Please design the pinion that turns our rack turntable. It runs inside a slewing ring with 170 inward teeth, module 2, 20 degrees. The motor's speed calls for a reduction of about 10:1 here; we will place the gearmotor to suit your tooth count.

Heights are from the gearmotor's mounting face. The ring's teeth span 18 to 47. The gearmotor's shaft has a shoulder at 21, then a 14 mm seat for a parallel key 5 x 5 x 16. A turning disc passes at 47, so pinion, retaining ring and shaft end must all stay below it.

Torque at the pinion is 16 N m continuous and 40 N m peak, in both directions, at up to 100 rpm. The rack should not rattle much when the turntable reverses. The teeth run greased, behind a bellows. One per vehicle, 200 a year.

Seventeen teeth give exactly 10:1, and are about the fewest that a standard 20 degree hob cuts without undercutting the roots. The pitch diameter is 34.

The peak torque puts 40 / 0.017 = 2.35 kN on a tooth. With 20 mm of face and module 2, the root sees roughly 200 MPa, which quenched and tempered 42CrMo4 takes in both directions. From the shoulder at 21 those 20 mm end at 41, inside the ring's teeth, and leave 6 mm below the disc for the retaining ring and the shaft's end.

The blank is turned, the teeth are hobbed, and the 14 mm bore gets a broached 5 mm keyway. Between the keyway's corners and the tooth roots 4.9 mm of metal remain. The teeth are 0.15 thinner at the pitch circle, so they run free but with little backlash.

The model, in CadQuery:

```python
"""Pinion. Z = 0 is its lower face, which sits on the shaft's shoulder, 21 above the gearmotor's mounting face."""

import math
import cadquery as cq

LEAD = 0.5  # lead-in chamfer of bores and pins
MODULE = 2
PINION_TEETH = 17
BACKLASH = 0.15
PINION_T = 20
PINION_BORE = 14


def polar(r, angle):
    return r * math.cos(math.radians(angle)), r * math.sin(math.radians(angle))


def bore(d, z0, z1, lead=LEAD):
    """A through bore with a lead-in at both ends."""
    r = d / 2
    return (
        cq.Workplane("XZ")
        .polyline([(0, z0), (r + lead, z0), (r, z0 + lead), (r, z1 - lead), (r + lead, z1), (0, z1)])
        .close()
        .revolve(360, (0, 0, 0), (0, 1, 0))
    )


KEYS = {30: (8, 7, 4, 3.3), 32: (10, 8, 5, 3.3), 19: (6, 6, 3.5, 2.8), 14: (5, 5, 3, 2.3)}  # DIN 6885: width, height, depth in the shaft and in the hub


def keyed_bore(d, length):
    """A bore with its DIN 6885 keyway toward +X."""
    width, _, _, depth = KEYS[d]
    keyway = cq.Workplane("XY").box(d / 2 + depth, width, length, centered=(False, True, False))
    return bore(d, 0, length).union(keyway)


def gear_outline(teeth, tip, root, thinner):
    """Involute teeth of 20 degrees with the first on +X, thinner by that much at the pitch circle."""
    pitch = MODULE * teeth / 2
    base = pitch * math.cos(math.radians(20))

    def involute(r):
        a = math.acos(base / max(r, base))
        return math.tan(a) - a

    def half(r):
        return math.degrees((math.pi * MODULE / 2 - thinner) / (2 * pitch) + involute(pitch) - involute(r))

    start, step = max(root, base), 360 / teeth
    middle = (start + tip) / 2
    outline = cq.Workplane("XY").moveTo(*polar(root, -half(root)))
    for k in range(teeth):
        a = k * step
        if start > root:
            outline = outline.lineTo(*polar(start, a - half(start)))
        outline = (
            outline.threePointArc(polar(middle, a - half(middle)), polar(tip, a - half(tip)))
            .lineTo(*polar(tip, a + half(tip)))
            .threePointArc(polar(middle, a + half(middle)), polar(start, a + half(start)))
        )
        if start > root:
            outline = outline.lineTo(*polar(root, a + half(root)))
        outline = outline.lineTo(*polar(root, a + step - half(root)))
    return outline.close()


pitch = MODULE * PINION_TEETH / 2
outline = gear_outline(PINION_TEETH, pitch + MODULE, pitch - 1.25 * MODULE, BACKLASH)

result = outline.extrude(PINION_T).cut(keyed_bore(PINION_BORE, PINION_T))
```
